Design the tyre for a pallet shuttle's wheels, 2,400 a year. The wheel runs on a flat steel rail at up to 1.2 m/s, carries 3.5 kN at worst, and must put down 22 N m when driven or braked.

The steel hub is 40 mm wide. Its rim is 88 mm in diameter over the middle 32 mm and steps down to 80 mm for 4 mm at each side. The axle is 50 mm above the rail, which fixes the tread. The axle tilts slightly under load, and the machine pushes sideways when it runs askew. Indoors, 0 to 40 °C, with splinters and dust on the rail.

The tyre needs low squash, good wear and a hold on the hub that doesn't creep. I mould it in TPU of about 93 Shore A straight onto the hub, with stock on the tread, and then turn it true to the bore. Bare steel hardly holds TPU, so the rim is first degreased, blasted and coated with a bonding agent for TPU, and no paint goes under the tyre.

It is 100 mm in diameter and only 6 mm thick over the rim, since a thin layer squashes less and heats less. At both sides it fills the rim's steps, 9.7 mm thick there, so side thrust bears on steel shoulders and not on the bond alone. The drive force of 22 N m / 0.05 m = 440 N passes through the bond near the footprint, not all round the rim. With a footprint of roughly 12 mm along the rail, that is 440 N / (12 × 32 mm) = 1.1 MPa, and a sound bond takes several times as much. The tread falls away by 1 degree from its middle, 0.35 mm at the edges, so a tilted axle doesn't load one edge. The edges are rounded to 1 mm.

The model, in CadQuery:

```python
"""Tyre."""

import math
import cadquery as cq

WHEEL_D = 100
WHEEL_W = 40
RIM_D = 80
HUB_D = 88
TYRE_LIP = 4


def turned(outline):
    """A round piece, from the (radius, z) points of its half section."""
    return cq.Workplane("XZ").polyline(outline).close().revolve(360, (0, 0), (0, 1))


HUB_RIM = [(RIM_D / 2, 0), (RIM_D / 2, -TYRE_LIP), (HUB_D / 2, -TYRE_LIP), (HUB_D / 2, TYRE_LIP - WHEEL_W), (RIM_D / 2, TYRE_LIP - WHEEL_W), (RIM_D / 2, -WHEEL_W)]

crown = WHEEL_W / 2 * math.tan(math.radians(1))
tyre = turned([*HUB_RIM, (WHEEL_D / 2 - crown, -WHEEL_W), (WHEEL_D / 2, -WHEEL_W / 2), (WHEEL_D / 2 - crown, 0)])
tyre = tyre.edges(cq.selectors.RadiusNthSelector(-2)).fillet(1)

result = tyre
```
